This part closes the front of a mains-powered bench heater and carries its controls. In mm, x from the centreline, z from the bench.

Behind it, the case is 200 wide from z 8 to 99.5. The folded cover is open 197 wide inside, with its underside at z 98. A steel wall, 160 wide and up to z 94, takes 2.9 mm tapping screws from behind at x ±75, z 33 and 88.

The control panel should face a user looking down. From its centre: display window 114 x 22, 12 up; four keys at ±14 and ±42, 14 down. A 170 x 58 x 0.28 film and, behind it, a 120 x 28 x 0.5 filter lie flush. The 140 x 56 board is parallel to the panel, with 2.9 mm screws at (±65, 12) and (±28, -23). Its switches are 11 tall and end level with the panel face.

You have 45 mm forward of the case. Ethanol wiping; 4,000 a year.

A leaning face, recesses and screw bosses in one piece call for injection moulding. PC-ABS V0 is flame retardant, which suits a housing next to mains wiring. The wall is 3 mm with 1° of draft.

The panel is a raised pod of 184 x 70 mm that leans back 15°. Its film recess is 0.28 mm deep and 0.5 mm larger than the film all round; the filter's pocket lies 0.5 mm deeper. The keys get 20 mm holes.

The board's bosses end 11 mm behind the panel face and parallel to it, so the switches stand square to the keys. Their pilot holes slant against the mould's pull and are therefore drilled in a jig. The two lower case bosses are long, so they are cored from the front, where the film hides the openings.

A 3 mm lip enters the cover with 0.5 mm of play and keeps the two in line.

The part in CadQuery (millimetres):

```python
"""Bezel. The board's bosses end parallel to the panel, and their pilot holes are drilled square to it"""

import math
import cadquery as cq

CASE_W, CASE_D, CASE_H = 200, 242, 90
SHEET, BEND_R = 1.5, 1.5
EDGE_R = BEND_R + SHEET
FOOT_H = 8
FLOOR = FOOT_H + SHEET
TOP = FLOOR + CASE_H
BEZEL_WALL, BEZEL_DRAFT, BEZEL_CORNER = 3, 1, 8
LIP, LIP_PLAY = 3, 0.5
BEZEL_TOP_Y, BEZEL_SLOPE = 252, 11
POD, POD_R, POD_EDGE, POD_Y, POD_Z, POD_SLOPE = (184, 70), 10, 2.5, 267.5, 50, 15  # its face
OVERLAY, OVERLAY_R, FILM = (170, 58), 6, 0.28
WINDOW, WINDOW_R, FILTER, FILTER_R, FILTER_T, DISPLAY_UP = (114, 22), 1, (120, 28), 2, 0.5, 12
KEYS = [-42, -14, 14, 42]
KEY_UP = -14
KEY_H = 0.4
KEY_HOLE = 20
KEY_PLAY = 0.1
BEZEL_BOSSES = [(x, z) for x in (-75, 75) for z in (33, 88)]
BOSS_D, BOARD_BOSS, PILOT_D, PILOT_DEPTH = 6.4, (7.4, 5.4), 2.4, 9
CONTROL_HOLES = [(-65, 12), (65, 12), (-28, -23), (28, -23)]
SWITCH_H = 11
CONTROL_DEPTH = FILM - KEY_H + KEY_PLAY + SWITCH_H
FRONT = cq.Plane((0, CASE_D, 0), (-1, 0, 0), (0, 1, 0))


def leaning(y, z, slope):
    """A face of the front that leans back by slope."""
    normal = (0, math.cos(math.radians(slope)), math.sin(math.radians(slope)))
    return cq.Workplane(cq.Plane((0, y, z), (-1, 0, 0), normal))


PANEL = leaning(POD_Y, POD_Z, POD_SLOPE)
CONTROL = PANEL.workplane(offset=-CONTROL_DEPTH)


def rounded(width, height, radius, up=0):
    """A rectangle with round corners, its centre moved up."""
    return cq.Sketch().push([(0, up)]).rect(width, height).reset().vertices().fillet(radius)


def cones(points, radius, length, start=0):
    """Cones on the front plane that widen by 0.5 towards the panel."""
    cone = cq.Solid.makeCone(radius, radius + 0.5, length, cq.Vector(0, 0, start))
    return cq.Workplane(FRONT).pushPoints(points).eachpoint(lambda at: cone.moved(at), True)


def along_y(sketch, offset, depth):
    """A sketch on the leaning panel, extruded straight along Y."""
    place = PANEL.workplane(offset=offset).plane.location
    return cq.Compound.makeCompound(
        [cq.Solid.extrudeLinear(face.moved(place), cq.Vector(0, depth, 0)) for face in sketch]
    )


def bezel_form(inset):
    """The front's outside, or with inset the room in it: a leaning shell with a raised control pod."""
    shell = (
        cq.Workplane(FRONT)
        .center(0, (TOP + FOOT_H) / 2)
        .rect(CASE_W - 2 * inset, TOP - FOOT_H - 2 * inset)
        .extrude(40, taper=BEZEL_DRAFT)
        .cut(leaning(BEZEL_TOP_Y, TOP, BEZEL_SLOPE).workplane(offset=-inset).rect(400, 400).extrude(100))
    )
    shell = shell.faces(">Y").edges("<X or >X").fillet(BEZEL_CORNER - inset)
    shell = (
        shell.faces("<Z or >Z")
        .edges()
        .filter(lambda e: e.Center().y > CASE_D + 0.1)
        .fillet(max(EDGE_R - inset, 1))
    )
    pod = (
        cq.Workplane(FRONT)
        .placeSketch(rounded(POD[0] - 2 * inset, POD[1] - 2 * inset, POD_R - inset, POD_Z))
        .extrude(40, taper=BEZEL_DRAFT)
        .cut(PANEL.workplane(offset=-inset).rect(400, 400).extrude(100))
    )
    pod = pod.faces(">Y").edges().fillet(max(POD_EDGE - inset, 1))
    form = shell.union(pod)
    # the pod's foot is the only loop inside a face
    foot = [e for face in form.faces().vals() for wire in face.innerWires() for e in wire.Edges()]
    return form.newObject(foot).fillet(1.5)


BOARD_BOSSES = [CONTROL.plane.toWorldCoords(hole) for hole in CONTROL_HOLES]

posts = (
    cq.Workplane(FRONT)
    .pushPoints([(-at.x, at.z + 1) for at in BOARD_BOSSES])
    .slot2D(*BOARD_BOSS, 90)
    .extrude(40, taper=-BEZEL_DRAFT / 2)
    .cut(CONTROL.rect(400, 400).extrude(-100))
    .union(cones(BEZEL_BOSSES, BOSS_D / 2, 40))
    .intersect(bezel_form(BEZEL_WALL - 1))
)

# the lip goes into the cover
MIDDLE = (TOP + FOOT_H) / 2
lip = (
    cq.Workplane(FRONT)
    .placeSketch(
        rounded(CASE_W - 2 * (SHEET + LIP_PLAY), TOP - FOOT_H - 2 * (SHEET + LIP_PLAY), BEND_R, MIDDLE)
    )
    .extrude(-LIP)
    .cut(
        cq.Workplane(FRONT)
        .placeSketch(rounded(CASE_W - 2 * BEZEL_WALL, TOP - FOOT_H - 2 * BEZEL_WALL, 1, MIDDLE))
        .extrude(-LIP)
    )
    .cut(cq.Workplane(FRONT).rect(CASE_W, 2 * (FLOOR + 10)).extrude(-LIP))
)

bezel = (
    bezel_form(0)
    .union(lip)
    .cut(bezel_form(BEZEL_WALL))
    .union(posts)
    .cut(cq.Workplane(FRONT).pushPoints(BEZEL_BOSSES).circle(PILOT_D / 2).extrude(PILOT_DEPTH))
    .cut(CONTROL.pushPoints(CONTROL_HOLES).circle(PILOT_D / 2).extrude(PILOT_DEPTH))
    # the long bosses are cored from under the overlay
    .cut(cones([(x, z) for x, z in BEZEL_BOSSES if z < POD_Z], 1.6, 30, PILOT_DEPTH + 2))
    .cut(along_y(rounded(OVERLAY[0] + 1, OVERLAY[1] + 1, OVERLAY_R), -FILM, 2))
    .cut(along_y(rounded(FILTER[0] + 1, FILTER[1] + 1, FILTER_R, DISPLAY_UP), -FILM - FILTER_T, 2))
    .cut(along_y(rounded(*WINDOW, WINDOW_R, DISPLAY_UP), 0, -BEZEL_WALL - 1))
    .cut(along_y(cq.Sketch().push([(x, KEY_UP) for x in KEYS]).circle(KEY_HOLE / 2), 0, -BEZEL_WALL - 1))
)

result = bezel
```
